A robot hand bolts to its arm through this piece. Positions are in mm from the wrist axis, with z = 0 at the arm's flat face.

1. Arm: four M3 screws, entering from z = 0 at (±19, 0) and (0, ±19).
2. Palm frame: its foot sits at z = 8.8, with a 16 mm centring bore at least 2.5 deep and M3 threads at (±10.5, ±8.5).
3. Palm shells: end faces at z = 8.8, M2 threads at (±19.3, ±8.5).
4. A panel socket with an M12 × 1 body screws in on the axis.
5. Screw heads for the frame (5.5 across, 3 high) and shells (3.8 across, 2 high) must stay clear of the arm.
6. Load: four fingertips press 10 N each, about 205 mm from the arm, or 8.2 N m.
7. Outside diameter up to 60. Dry halls, -20 to 60 °C. 300 a year.

Nearly everything here is round or parallel to one axis, so I turn it from 7075 bar and then mill the flats, bosses and holes. The body is 54.5 mm across, with flats 49.8 mm apart.

Four 7 mm bosses stand 1.5 mm proud, so the hand bears on the arm right at its screws. The worst of these M3 screws takes about 8,200 × 38 / (38² + 2 × 19²) = 144 N, which is little for an M3. Their holes are drilled 7 mm deep and stay blind.

The screws for frame and shells go in from the arm's side. Their heads sit in counterbores that end at z = 6, leaving 2.8 mm of metal under them, and the heads lie wholly below the flange's face. A spigot of 15.96 mm, 2.5 mm high, centres the frame, so the foot screws only clamp. The M12 thread runs through body and spigot, which gives it nearly 10 mm of length.

CAD program (OpenSCAD, mm):

```openscad
// Wrist flange.

$fn = 96;

eps = 0.01;

LEAD_IN = 0.3;
POINT = 0.3;  // a drill's point, in diameters
// clearance holes
CLEAR_M2 = 2.2;
CLEAR_M3 = 3.4;
NECK_Z = 8.8;
FLANGE_D = 54.5;
FLANGE_FLAT = 24.9;
BOSS_D = 7;
BOSS_H = 1.5;
BOSS_CIRCLE = 38;
SPIGOT_D = 16;
SPIGOT_H = 2.5;
WRIST_SOCKET_D = 12;
NECK_SCREW = [19.3, 8.5];
FOOT_SCREWS = [for (sx = [-1, 1], sy = [-1, 1]) [sx * 10.5, sy * 8.5]];
SEAT_Z = 6;
FLANGE_SEAT_M3 = 6;
FLANGE_SEAT_M2 = 4.2;

NECK_SCREWS_AT = [for (sy = [-1, 1], sx = [-1, 1]) [sx * NECK_SCREW[0], sy * NECK_SCREW[1]]];
WRIST_HOLES = [for (d = [[1, 0], [0, 1], [-1, 0], [0, -1]]) d * BOSS_CIRCLE / 2];

flange_r = FLANGE_D / 2;
spigot_r = SPIGOT_D / 2 - 0.02;
top = NECK_Z + SPIGOT_H;

FLANGE_PROFILE = [
    [flange_r - 2.6, BOSS_H],
    [flange_r, 3.7],
    [flange_r, 5.5],
    [flange_r - 2.6, NECK_Z - 0.5],
    [flange_r - 3.4, NECK_Z - 0.5],
    [flange_r - 3.4, NECK_Z],
    [spigot_r, NECK_Z],
    [spigot_r, top - LEAD_IN],
    [spigot_r - LEAD_IN, top]
];

module at(places) {
    for (p = places) translate(p) children();
}

// A hole drilled upwards from its mouth to end.
module hole(mouth, end, d) {
    translate([0, 0, mouth - eps]) cylinder(d = d, h = end - mouth + eps);
}

// A blind hole ends in the drill's point.
module blind_hole(mouth, end, d) {
    rotate_extrude()
        polygon([[0, mouth - eps], [d / 2, mouth - eps], [d / 2, end], [0, end + POINT * d]]);
}

module body() {
    intersection() {
        rotate_extrude($fn = 192)
            polygon(concat([[0, BOSS_H]], FLANGE_PROFILE, [[0, top]]));
        translate([-FLANGE_D, -FLANGE_FLAT, 0])
            cube([2 * FLANGE_D, 2 * FLANGE_FLAT, top + 1]);
    }
    at(WRIST_HOLES) cylinder(d = BOSS_D, h = BOSS_H + eps);
}

module flange() {
    difference() {
        body();
        hole(0, top + eps, WRIST_SOCKET_D);  // M12 x 1 for the wrist socket
        at(WRIST_HOLES) blind_hole(0, 7, 3);
        at(FOOT_SCREWS) {
            hole(BOSS_H, SEAT_Z, FLANGE_SEAT_M3);
            hole(BOSS_H, NECK_Z + eps, CLEAR_M3);
        }
        at(NECK_SCREWS_AT) {
            hole(BOSS_H, SEAT_Z, FLANGE_SEAT_M2);
            hole(BOSS_H, NECK_Z + eps, CLEAR_M2);
        }
    }
}

flange();
```
